A humanoid robot's chest needs a front member, 100 a year for indoor use, that ties its frame together and carries two waist drives. From the waist's pitch axis (X forward, Y left, Z up), these end at X 30: two hangers at Y ±47.5 (M4 at Z 58 and 72, dowels at 49 and 81), two shoulder plates (M4 at Y ±54.9, Z 222.3 and ±71.4, 191.4; dowels at ±51.6, 228.5 and ±66.2, 201.1), a deck at Z 319.5 (M4 at Y ±30, dowels at ±18) and the 80 mm drives at Y ±92, Z 85, with 62 mm pilots, and four M4 and, lowest, a 4 mm dowel on 73 mm circles. The drives' cranks sweep from X 38 and pull up to 2.8 kN each, battery plugs 31 mm wide come through at Z 184 and 214 to a 96 by 104 mm board centred at Z 176, and the neck's frame turns about the Z axis above Z 324, within a radius of 34 mm. The dowels of hangers, shoulder plates and deck are 3 mm. M3 screws hold the board (Y ±43, Z 129 and 223), a computer (Y -36, Z 243 and Y 36, Z 293), a contactor (Y ±16, Z 75) and the front covers' lower posts (Y ±38, Z 116); 2.9 mm tapping screws hold the upper ones (Y ±38, Z 308). Cables pass at Y ±32, Z 64, at Y ±56, Z 200, at Y ±58, Z 264, at Y -58, Z 144.5 and at Y 0, Z 312.

Everything behind ends at X 30, so one flat plate locates it all, and its dowel holes are drilled with the drive seats. I mill it from 6061-T6.

It is 7 mm thick, because the cranks turn at X 38 and 1 mm must stay free. They sweep over the mounting screws, so those heads are sunk flush, with 3 mm of metal under each.

The plate widens into a lobe of 42 mm radius round each drive. The counterbores reach 40.3 mm from the drive's axis, which leaves a rim of 1.7 mm. Above the drives it narrows to 154 mm, enough for the shoulder plates' screws at Y ±71.4.

A window 70 by 92 mm lets both battery plugs through to the board. A second one, 52 by 54 mm, lies above it. A notch at the top clears the neck: between its 8 mm corners it is 45 mm wide at Z 324 and 49 mm at the plate's edge, Z 326, and the neck's 34 mm radius takes 32 mm at X 30. Rounded holes on both sides take the cables.

The part in FreeCAD (millimetres):

```python
"""Chest front plate."""

import math

import FreeCAD as App
import Part
from FreeCAD import Vector

WAIST_DRIVE = (38, 92, 85)  # output face of the left waist drive, from the waist's pitch axis
SHOULDER = (-20, 186, 258)  # where the left shoulder's pitch, roll and yaw axes meet, from the waist's pitch axis
SHOULDER_RISE = 28  # the shoulder's pitch axis rises outward
DECK_Z = 323  # top of the chest frame

# Waist drive
PLATE = 7  # thickness of the link that it is screwed to
SCREW = 4  # thread of the mounting and output screws
MOUNT = (73, 4)  # circle and number of the mounting screws
NOSE = 62  # pilot of the housing

BREAK = 0.4  # lead-in chamfers
CLEARANCE = {3: 3.4, 4: 4.5}
COUNTERBORE = {3: 6.2, 4: 7.6}
GRIP = {3: 3, 4: 3}  # metal under its head
DOWEL_PLAY = 0.03
FAR = 600  # beyond any piece
RING = math.ceil((MOUNT[0] + COUNTERBORE[SCREW]) / 2 + 1.2)  # radius of the link round the mounting screws

X = Vector(1, 0, 0)
CHEEK = (44, 51)  # inner and outer face of the hangers, here called cheeks
CHEST_FRONT = (WAIST_DRIVE[0] - PLATE - 1, WAIST_DRIVE[0] - 1)
SHOULDER_PLATE = (-137, -128)  # along the shoulder's pitch axis
SHOULDER_EDGE_SCREWS, SHOULDER_EDGE_DOWELS = (30, -5), (37, 6)
CHEEK_SCREWS, CHEEK_DOWELS = (58, 72), (49, 81)
DECK = 7
DECK_SCREWS = (-30, 30)
DECK_DOWELS = (-18, 18)
CHEST_POSTS = [(side * 38, 308) for side in (1, -1)]
PAD_POSTS = [(38, 116), (-38, 116)]
REGULATOR_Y, REGULATOR_WAY_Z = -58, 144.5  # way for the wires to a regulator at the robot's back
POWER_BOARD = (96, 104, 176)  # width, height and the height of its centre
POWER_SCREWS = [(y, POWER_BOARD[2] + z) for y in (-43, 43) for z in (-47, 47)]
COMPUTER_Z = 268
COMPUTER_SCREWS = [(y, COMPUTER_Z + z) for y, z in ((-36, -25), (36, 25))]
CONTACTOR_SCREWS = [(y, 75) for y in (-16, 16)]
ROUND_WAY, UPPER_WAY, LOWER_WAY = (5.5, 0), (7, 12), (7.5, 6)  # cable ways: radius, and half the straight run
CHEST_WAYS = {"Cable bush": (56, 200, ROUND_WAY), "Upper cable bush": (58, 264, UPPER_WAY), "Lower cable bush": (32, 64, LOWER_WAY)}
NECK_WAY_Z = 312


def polar(radius, angle, centre=(0, 0)):
    return centre[0] + radius * math.cos(math.radians(angle)), centre[1] + radius * math.sin(math.radians(angle))


def circle_of(diameter, count, centre):
    """Places on a hole circle, straddling its axis."""
    return [polar(diameter / 2, (k + 0.5) * 360 / count, centre) for k in range(count)]


def belt(*wheels):
    """The plate's thickness within the outline that a belt takes round circles (y, z, radius), anticlockwise. A negative radius is an inside corner."""
    wheels = list(wheels)
    runs = []
    for (u0, v0, r0), (u1, v1, r1) in zip(wheels, wheels[1:] + wheels[:1]):
        out = math.degrees(math.atan2(v1 - v0, u1 - u0) - math.acos((r0 - r1) / math.hypot(u1 - u0, v1 - v0)))
        runs.append((polar(r0, out, (u0, v0)), polar(r1, out, (u1, v1)), out))
    edges = []
    for (u, v, r), (_, arrive, before), (leave, end, after) in zip(wheels, runs[-1:] + runs, runs):
        wrap = (after - before) % 360 if r > 0 else -((before - after) % 360)
        middle = polar(r, before + wrap / 2, (u, v))
        arrive, middle, leave, end = (Vector(CHEST_FRONT[0], *p) for p in (arrive, middle, leave, end))
        edges.append(Part.Arc(arrive, middle, leave).toShape())
        edges.append(Part.LineSegment(leave, end).toShape())
    return Part.Face(Part.Wire(edges)).extrude(X * (CHEST_FRONT[1] - CHEST_FRONT[0]))


def rect(y0, y1, z0, z1, radius):
    r = radius
    return belt((y0 + r, z0 + r, r), (y1 - r, z0 + r, r), (y1 - r, z1 - r, r), (y0 + r, z1 - r, r))


def drill(places, diameter, x0=CHEST_FRONT[0], x1=CHEST_FRONT[1]):
    """Holes along x at places (y, z), right through unless told otherwise."""
    return [Part.makeCylinder(diameter / 2, x1 - x0, Vector(x0, y, z), X) for y, z in places]


def counterbore(places, d, way=1):
    """Holes for the usual screw, its head sunk in the front (way 1) or the back (way -1) of the plate."""
    back, front = CHEST_FRONT
    head = (back + GRIP[d], front) if way > 0 else (back, front - GRIP[d])
    return drill(places, CLEARANCE[d]) + drill(places, COUNTERBORE[d], *head)


def pilot_bore(y, z, diameter):
    """A bore through the plate, with a lead-in at its mouth."""
    x0, x1 = CHEST_FRONT
    r = diameter / 2
    lead_in = Part.makeCone(r + BREAK, r, BREAK, Vector(x0, y, z), X)
    return lead_in.fuse(Part.makeCylinder(r, x1 - x0 - BREAK, Vector(x0 + BREAK, y, z), X))


def drive_seat(y, z):
    """The pilot bore, screw holes and dowel hole of the link that carries a drive's housing."""
    dowel = (y, z - MOUNT[0] / 2)  # midway between two screws
    return [pilot_bore(y, z, NOSE)] + counterbore(circle_of(*MOUNT, (y, z)), SCREW) + drill([dowel], SCREW + DOWEL_PLAY)


def cable_way(y, z, radius, run):
    if run:
        return belt((y, z - run, radius), (y, z + run, radius))
    return drill([(y, z)], radius * 2)[0]


def cross_places(cheek, shoulder, deck):
    """Where cheeks, shoulder plates and deck meet this plate: (y, z) of holes at those places along their edges."""
    slant = App.Placement(Vector(*SHOULDER), App.Rotation(X, SHOULDER_RISE))
    left = [(sum(CHEEK) / 2, z) for z in cheek]
    for z in shoulder:
        p = slant.multVec(Vector(0, sum(SHOULDER_PLATE) / 2, z))
        left.append((p.y, p.z))
    return left + [(-y, z) for y, z in left] + [(y, DECK_Z - DECK / 2) for y in deck]


_, y, z = WAIST_DRIVE
right = [(y, z, RING), (77 + 25, 160, -25), (67, DECK_Z - 7, 10)]
plate = belt(*right, *((-u, v, r) for u, v, r in reversed(right)))

cuts = [rect(-26, 26, DECK_Z - 0.5, FAR, 8)]  # clears the neck
cuts += [rect(-35, 35, 136, 228, 8), rect(-26, 26, 242, 296, 8)]
cuts += drill([(0, NECK_WAY_Z), (REGULATOR_Y, REGULATOR_WAY_Z)], ROUND_WAY[0] * 2)
cuts += [cable_way(side * u, v, *way) for side in (1, -1) for u, v, way in CHEST_WAYS.values()]
for side in (1, -1):
    cuts += drive_seat(side * y, z)
cuts += counterbore(cross_places(CHEEK_SCREWS, SHOULDER_EDGE_SCREWS, DECK_SCREWS), 4)
# Two dowels set each member on the front plate
cuts += drill(cross_places(CHEEK_DOWELS, SHOULDER_EDGE_DOWELS, DECK_DOWELS), 3 + DOWEL_PLAY)
cuts += drill(POWER_SCREWS, 3)
cuts += drill(CHEST_POSTS + PAD_POSTS, CLEARANCE[3])
cuts += counterbore(COMPUTER_SCREWS + CONTACTOR_SCREWS, 3, -1)
cuts += drill(CHEST_POSTS + PAD_POSTS, COUNTERBORE[3], CHEST_FRONT[0], CHEST_FRONT[1] - 4)

result = plate.cut(cuts)
Part.show(result)
```
